A limit switch sits on an adjusting plate, 50 × 60 mm and 6 mm thick, and this part carries that plate on a cart's steel frame. Measured from the plate's centre, two slots lie 16 mm to one side, 30 mm apart along the 60 mm length; each lets the plate slide 5 mm either way along that length and takes an M6 × 12 screw. One part goes on a 40 mm wide tube face, the other on a broad beam, and neither tube should be drilled. The load is only the push on a roller lever, with vibration from travel. The yearly need is 40.

The frame must stay undrilled, so the thread has to live in the pad. An M6 × 12 screw passes 6 mm of adjusting plate and leaves 6 mm for the pad. At 8 mm thick, the pad gives the screw all of that as thread and keeps its tip 2 mm short of the tube behind.

The outline copies the adjusting plate, 50 × 60 mm, so the plate is backed over its whole area at mid-setting. On the 40 mm tube it overhangs 5 mm a side, which leaves a corner for the weld on the side away from the holes. The holes' own side stays unwelded: they reach 19 mm from the centre, 1 mm short of the tube's side, and open over its rounded edge, where weld would run into the threads. That one side and the two ends, welded across the tube's face, are ample for the push on a lever. The two M6 holes are 16 mm off the centre and 30 mm apart, in the middle of the slots' travel.

It is cut from S235 plate, tapped, welded on and painted with the frame. The same piece serves both places.

The part in build123d (millimetres):

```python
"""Switch pad."""

from build123d import *

SWITCH_PAD = (50, 60, 8)
SWITCH_SLOTS = [(-16, k * 15) for k in (-1, 1)]
CUT = Mode.SUBTRACT


def holes(d, points):
    """Round holes in the open sketch."""
    with Locations(*points):
        Circle(d / 2, mode=CUT)


def flat(length, width, thickness, *drillings, corner=0):
    """A rectangular plate; each drilling is a diameter and its centres."""
    with BuildPart() as plate:
        with BuildSketch():
            RectangleRounded(length, width, corner) if corner else Rectangle(length, width)
            for d, points in drillings:
                holes(d, points)
        extrude(amount=thickness)
    return plate.part


result = flat(*SWITCH_PAD, (6, SWITCH_SLOTS))
```
